On the shaft of a 7.5 kW motor turning at 1,440 r/min, a pulley is needed for two SPB belts that drive a mixer's gearbox. The motor shaft is 38 mm across and 80 mm long, with a 10 × 8 mm key. A guard sheet stands 48 to 51 mm in from the shaft's end, with a slot 78 mm wide, and the belts must run outside it. Make the pulley as small as the belt section allows, since every bit of reduction here spares the gearbox. It starts and reverses many times a day; 300 a year.

SPB belts shouldn't bend round less than a 140 mm datum diameter, so that is the size. The two grooves are 19 mm apart with the 34 degree angle for small pulleys, in a face 44 mm wide and 147 mm across.

The groove floors lie at 56 mm radius and the bore at 19 mm. That leaves 37 mm of metal, too little to be worth coring or webbing. So there is no pattern: the pulley is turned from solid cast iron, with bore and grooves cut true to each other.

A 70 mm boss continues 22 mm inward through the guard's slot, with 4 mm clear on each side. It gives 66 mm of grip on the shaft and leaves 14 mm before the motor's shoulder. The keyway is broached through. An M8 set screw in the boss, a quarter turn from the key, keeps the pulley in place when the drive reverses.

The model, in FreeCAD:

```python
"""Small pulley. z = 0 is the middle of the grooved face, 22 mm in from the shaft's end; the boss points along +z, toward the motor."""

from math import radians, tan

import FreeCAD as App
import Part
from FreeCAD import Vector

SHAFT_BAR = 50.8
ROLLER_W = 85
KEYS = {SHAFT_BAR: (14, 9, 5.5, 3.8), 50: (14, 9, 5.5, 3.8), 38: (10, 8, 5, 3.3), 28: (8, 7, 4, 3.3)}  # DIN 6885 by shaft: width, height, depth in shaft and hub
SET_SCREW_D = 8
BELT_W = 14
BELT_ABOVE = 3.5
V_DEPTH = 14
V_PITCH = 19
PULLEY_W = 44
PULLEY_BOSS_L = 22
SMALL_PULLEY = 140
SMALL_BOSS_D = 70
MOTOR_SHAFT_D = 38
BOTH = (-1, 1)


def keyed_bore(d):
    """The hole in a hub for a shaft of this size."""
    width, _, _, depth = KEYS[d]
    keyway = Part.makeBox(d / 2 + depth, width, 2 * ROLLER_W, Vector(0, -width / 2, -ROLLER_W))
    return Part.makeCylinder(d / 2, 2 * ROLLER_W, Vector(0, 0, -ROLLER_W)).fuse(keyway)


def vee(datum_r, below):
    """The section of a groove, or of a belt, round a datum circle."""
    angle = 38 if 2 * datum_r > 190 else 34
    top, bottom = (BELT_W / 2 + h * tan(radians(angle / 2)) for h in (BELT_ABOVE, -below))
    return [(datum_r - below, -bottom), (datum_r + BELT_ABOVE, -top), (datum_r + BELT_ABOVE, top), (datum_r - below, bottom)]


PULLEY_BOSS_END = PULLEY_W / 2 + PULLEY_BOSS_L
PULLEY_SCREW = PULLEY_W / 2 + PULLEY_BOSS_L / 2

blank = Part.makeCylinder(SMALL_PULLEY / 2 + BELT_ABOVE, PULLEY_W, Vector(0, 0, -PULLEY_W / 2)).fuse(
    Part.makeCylinder(SMALL_BOSS_D / 2, PULLEY_BOSS_END)
)

points = [Vector(r, 0, z) for r, z in vee(SMALL_PULLEY / 2, V_DEPTH)]
section = Part.Face(Part.makePolygon(points + points[:1]))
groove = section.revolve(Vector(0, 0, 0), Vector(0, 0, 1), 360)

set_screw_hole = Part.makeCylinder(
    SET_SCREW_D / 2, SMALL_BOSS_D / 2 + 1, Vector(0, 0, PULLEY_SCREW), Vector(0, 1, 0)
)

result = blank
for side in BOTH:
    result = result.cut(groove.translated(Vector(0, 0, side * V_PITCH / 2)))
result = result.cut(keyed_bore(MOTOR_SHAFT_D)).cut(set_screw_hole).removeSplitter()
Part.show(result)
```
